We need the lid under a hobby servo, 100,000 a year. It keeps dust out, presses the circuit board against the case above and takes the heads of the case screws. Measure from the joint with that case, at the middle of the body; x points to the lead.

The case is 40 x 20 with 1.4 corners, and its opening is 37.6 x 17.6, less a post round each case screw. The posts end at the joint and fill the corners beyond x = ±15.4 and y = ±5.4; where they meet the walls, the opening has 0.5 radii. The board, 34 x 15.2 and 0.8 thick, lies with its underside in the joint, and its corners are cut out beyond x = ±15.1 and y = ±5.2 to pass the posts. The case bears on it from above along two cross ribs, at x = -2.2 and x = 15.7. Soldered motor tags hang 0.7 below the joint at x = -10.6. The lead's soft relief has an inner flange 7.8 wide, from x = 17.8 to 18.7, which hangs 0.9 below the joint.

Four 2 x 28 screws on 34.8 x 14.8 have heads 3.2 across and 1 high. Their tips must end 27.2 above the joint, and no head may stand proud. Depth available: 2.5.

The screw sets the depth. A tip 27.2 mm above the joint puts the underside of a 28 mm screw's head 0.8 mm below it. A sunk seat 1.2 mm deep then hides the 1 mm head, which makes the cover 2 mm deep. The pads under the heads are full height, so the clamping force goes straight into the case.

Between the pads the floor is 0.8 mm thick, which leaves 0.5 mm under the motor's tags. Two ribs 0.8 mm thick rise to the joint at x = -2.2 and x = 15.7. They meet the board exactly where the case bears on it, so it is not bent. Alone they only touch it, though: the gap between the cover's ribs and the case's is 0.8 mm, the same as the board, and a board 0.08 mm thin, within the usual 10%, would lie loose at x = -2.2. One as much too thick bows the cover by 0.08 mm. At x = 15.7 the case squeezes the lead's 1.3 mm wires to 1 mm on the board, so even a thin one is held between the lead and the cover's rib. For the other rib, a strip of soft polyurethane foam, 2 mm thick, 3 mm wide and 10 mm long, is stuck across the floor at x = 5, between the ribs, before the cover is fitted. The board squeezes it to 1.2 mm, or to 1.25 mm if thin. At about 0.04 MPa on 30 mm² it pushes with about 1 N, which holds the board against the case's rib at x = -2.2 and bends it by only 0.01 mm.

Lips 0.6 mm high locate the cover on both long sides and the motor end, with 0.1 mm of play, and hinder dust. Square outer corners would bite 0.07 mm into the 0.5 mm radii of the case's opening, so they are rounded to 0.4 mm, which gives the 0.1 mm there too. The lead end has none, because the relief's flange needs a pocket there.

It is moulded in PA6-GF30, with 1 degree of draft on the outside.

The part in build123d (millimetres):

```python
"""Bottom cover. The origin is the middle of its underside; z points up to the case, and the joint lies at z = 2."""

import math
from collections import namedtuple
from build123d import *

LENGTH = 40
WIDTH = 20
CORNER_R = 1.4
DRAFT = 0.5
WALL = 1.2
LOWER_SEAM = 2
SEAM_BREAK = 0.15
PLAY = 0.1
END_PLAY = 0.2
LIP, LIP_HEIGHT, LIP_CHAMFER = 0.9, 0.6, 0.2  # locating lips
LIP_LENGTH, END_LIP_LENGTH = 30.6, 10.6  # between the corner posts
FLOOR, BASE_R = 0.8, 0.5
SCREW_PITCH_X, SCREW_PITCH_Y = 34.8, 14.8
SCREW_SEAT, SCREW_SEAT_D = 1.2, 3.5
SCREW_WAIST_D = 2.2
COVER_PAD_R = 2.6
ROOM_R = 0.5
ROOT_R = 0.3
Stage = namedtuple("Stage", "module pinion wheel angle shift bias backlash tip_d form_d")
STAGE_1 = Stage(0.3, 10, 50, 20, 0.4, 0, 0.045, (3.8, 15.36), (2.82, 14.36))
STAGE_4 = Stage(0.7, 10, 22, 25, 0.1, -0.28, 0.07, (8.28, 16.6), (6.35, 14.18))


def centre_distance(stage):
    return stage.module * (stage.pinion + stage.wheel) / 2


OUTPUT_X = 9.6
MIDDLE_X = OUTPUT_X - centre_distance(STAGE_4)
MOTOR_X = MIDDLE_X - centre_distance(STAGE_1)
RIB_T = 1.2
RIB_Y = 7.8
BULKHEAD_X = 15.7  # the case's cross rib at the lead end; PARTITION_X is the other one
PARTITION_X = MOTOR_X + RIB_Y + RIB_T / 2
BOARD_RIB_T = 0.8  # the cover's ribs, under the case's two cross ribs
NOTCH_W = 6
RELIEF_FLANGE = 0.9
RELIEF_FLANGE_T = 0.9
ON_BASE = (Align.CENTER, Align.CENTER, Align.MIN)


def level(z):
    return Plane.XY.offset(z)


def from_below(x, y, z):
    """A place that faces downward."""
    return Location((x, y, z), (180, 0, 0))


SCREWS = [(i * SCREW_PITCH_X / 2, j * SCREW_PITCH_Y / 2) for i in (-1, 1) for j in (-1, 1)]


def case_room(length, width, post_r, mouth, end):
    """The inside of a case between two heights, less its four corner posts; it narrows away from its mouth."""
    with BuildPart() as room:
        with BuildSketch(level(mouth)) as outline:
            Rectangle(length, width)
            with GridLocations(SCREW_PITCH_X + 2 * post_r, SCREW_PITCH_Y + 2 * post_r, 2, 2):
                RectangleRounded(4 * post_r, 4 * post_r, post_r, mode=Mode.SUBTRACT)
        extrude(amount=end - mouth)
        draft(room.faces().filter_by(lambda f: abs(f.normal_at().Z) < 0.5), level(mouth), math.copysign(DRAFT, end - mouth))
        upright = room.edges().filter_by(lambda e: abs(e.tangent_at().Z) > 0.9)
        fillet([e for e in upright if abs(e.center().X) > length / 2 - 0.2 or abs(e.center().Y) > width / 2 - 0.2], ROOM_R)
        fillet(room.edges().group_by(Axis.Z)[-1 if end > mouth else 0], ROOT_R)
    return room.part


lip_length, lip_width = (size - 2 * WALL - 2 * PLAY for size in (LENGTH, WIDTH))
with BuildPart() as cover:
    with BuildSketch(level(LOWER_SEAM)):
        RectangleRounded(LENGTH, WIDTH, CORNER_R)
    extrude(amount=-LOWER_SEAM, taper=2 * DRAFT)
    chamfer(cover.edges().group_by(Axis.Z)[-1], SEAM_BREAK)
    fillet(cover.edges().group_by(Axis.Z)[0], BASE_R)

    # Lips that locate the cover, beside the board; their outer corners clear the radii of the case's opening
    with BuildSketch(level(LOWER_SEAM)) as lips:
        with GridLocations(0, lip_width - LIP, 1, 2):
            Rectangle(LIP_LENGTH, LIP)
        with Locations((-(lip_length - LIP) / 2, 0)):
            Rectangle(LIP, END_LIP_LENGTH)
        fillet(lips.vertices().filter_by(lambda v: abs(v.X) > lip_length / 2 - 0.01 or abs(v.Y) > lip_width / 2 - 0.01), ROOM_R - PLAY)
    extrude(amount=LIP_HEIGHT)
    chamfer([e for e in cover.edges().group_by(Axis.Z)[-1] if e.length > 2 * LIP], LIP_CHAMFER)
    add(case_room(lip_length - 2 * LIP, lip_width - 2 * LIP, COVER_PAD_R, LOWER_SEAM, FLOOR), mode=Mode.SUBTRACT)

    # Ribs that meet the board, and room for the strain relief's inner flange
    # A strip of soft foam, 2 thick, 3 wide and 10 long, is stuck across the floor at x = 5 before the cover is fitted
    with Locations((PARTITION_X, 0, FLOOR), (BULKHEAD_X, 0, FLOOR)):
        Box(BOARD_RIB_T, lip_width - LIP, LOWER_SEAM - FLOOR, align=ON_BASE)
    with Locations((LENGTH / 2 - WALL, 0, FLOOR)):
        Box(2 * RELIEF_FLANGE_T, NOTCH_W + 2 * (RELIEF_FLANGE + END_PLAY), LOWER_SEAM, align=(Align.MAX, Align.CENTER, Align.MIN), mode=Mode.SUBTRACT)

    # Sunk seats for the screw heads
    with Locations(*[from_below(x, y, 0) for x, y in SCREWS]):
        CounterBoreHole(SCREW_WAIST_D / 2, SCREW_SEAT_D / 2, SCREW_SEAT, LOWER_SEAM)

result = cover.part
```
